Owners of our speed-solving cube set the hold of each face with two fingers. We need the piece that they turn: it carries the face's spring and keeps its setting. Heights are along the face's axis, from the cube's centre.

It sits in a well of 8.3 mm diameter with its floor at 13.6. A fixed guide tube, 5.05 mm across at the floor and 4.9 mm at its end, stands in the middle up to 22.4. Round the well, out to 11.6 mm diameter, rise two opposite flights of nine steps, clockwise, 20° and 0.2 mm each, the lowest at 19.9. Each step has a radial notch of 0.7 mm radius, 0.2 mm deep. Ticks start at 6.0 mm radius.

The spring, 6.2 mm outside and 5.2 mm inside, presses inward with 4.1 to 5.7 N. On the lowest step its inner end belongs at 14.7. A 6 mm washer at 22.8 holds its outer end, under the 5.6 mm head of a screw that runs through the guide tube. A cap closes the space at 26.5, with ribs in to 7.1 mm radius. Yearly need: 1.2 million.

The spring has to sit deep in the well while the fingers work above the steps, so this is a sleeve with two wings. The sleeve is 8.1 mm outside and 6.5 mm inside, which also lets the washer in. Its 0.8 mm floor carries the spring and has a 5.3 mm hole for the guide tube.

The wings' lower edges are rounded to 0.7 mm and serve as lugs in the notches. At a depth of 0.2 mm the lug meets the lip at about 44°. So the spring holds the setting, yet fingers can turn it: about 6 N at 5 mm radius, or 30 N·mm before friction.

The wings span 13.2 mm, enough to reach the ticks and clear the cap's ribs. Their top is at 24.6 on the lowest step and 26.2 on the ninth, just under the cap.

I choose acetal because it slides well and wears little at the lugs. It is injection moulded, parted at the top, with sleeve and wings drafted along the pull.

The model, in FreeCAD:

```python
"""Tension ring."""

from math import acos, atan2, cos, hypot, radians, sin, tan
import FreeCAD as App
import Part
from FreeCAD import Vector

PLAY = 0.2  # between pieces that slide
DRAFT = 0.5  # degrees; widens the ring toward its top, so that it leaves the mould
HEAD_Z = 23.3
SPRING_L = 8.1
WASHER_T = 0.5
WASHER_Z = HEAD_Z - WASHER_T
SPRING_Z = WASHER_Z - SPRING_L
GUIDE_D = 4.9  # the tube that runs on the screw's plain shank
CAP_Z = 26.5
SLEEVE_BORE, SLEEVE_D, SLEEVE_Z, GRIP_D = 6.5, 8.1, 13.9, 13.4
STEPS = 9
STEP_RISE = 0.2
STEP_Z = 19.9
LUG_R, NOTCH = 0.7, 0.2
LUG_Z = STEP_Z - NOTCH + LUG_R
CLIMB = (STEPS - 1) * STEP_RISE + NOTCH + PLAY / 2  # lifts the lugs clear of the highest step
RING_TOP = CAP_Z - CLIMB


def slope(angle):
    return tan(radians(angle))


def cone(r1, r2, z):
    """Cone from z up to the top of the ring."""
    return Part.makeCone(r1, r2, RING_TOP - z, Vector(0, 0, z))


flare = (RING_TOP - SLEEVE_Z) * slope(DRAFT)

# Two wings for the fingers, which point to the ticks; their round lower edges are the lugs
half_w = LUG_R + flare
rim_z = RING_TOP - PLAY
# The flanks leave the lug's circle at a tangent and end at the rim's lower corners
rise = rim_z - LUG_Z
angle = atan2(rise, half_w) - acos(LUG_R / hypot(half_w, rise))
tangent_y, tangent_z = LUG_R * cos(angle), LUG_Z + LUG_R * sin(angle)
x = -GRIP_D / 2
points = [
    Vector(x, tangent_y, tangent_z),
    Vector(x, half_w, rim_z),
    Vector(x, half_w, RING_TOP),
    Vector(x, -half_w, RING_TOP),
    Vector(x, -half_w, rim_z),
    Vector(x, -tangent_y, tangent_z),
]
lug = Part.Arc(points[-1], Vector(x, 0, LUG_Z - LUG_R), points[0]).toShape()
profile = Part.Wire(Part.makePolygon(points).Edges + [lug])
wings = Part.Face(profile).extrude(Vector(GRIP_D, 0, 0))
wings = wings.common(cone(GRIP_D / 2 - 2 * flare, GRIP_D / 2 - flare, SLEEVE_Z))

# Sleeve for the spring, wide enough to pass the washer and the screw's head
result = (
    wings
    .fuse(cone(SLEEVE_D / 2, SLEEVE_D / 2 + flare, SLEEVE_Z))
    .cut(cone(SLEEVE_BORE / 2, SLEEVE_BORE / 2 + flare, SPRING_Z))
    .cut(Part.makeCylinder(GUIDE_D / 2 + PLAY, CAP_Z))
    .removeSplitter()
)
Part.show(result)
```
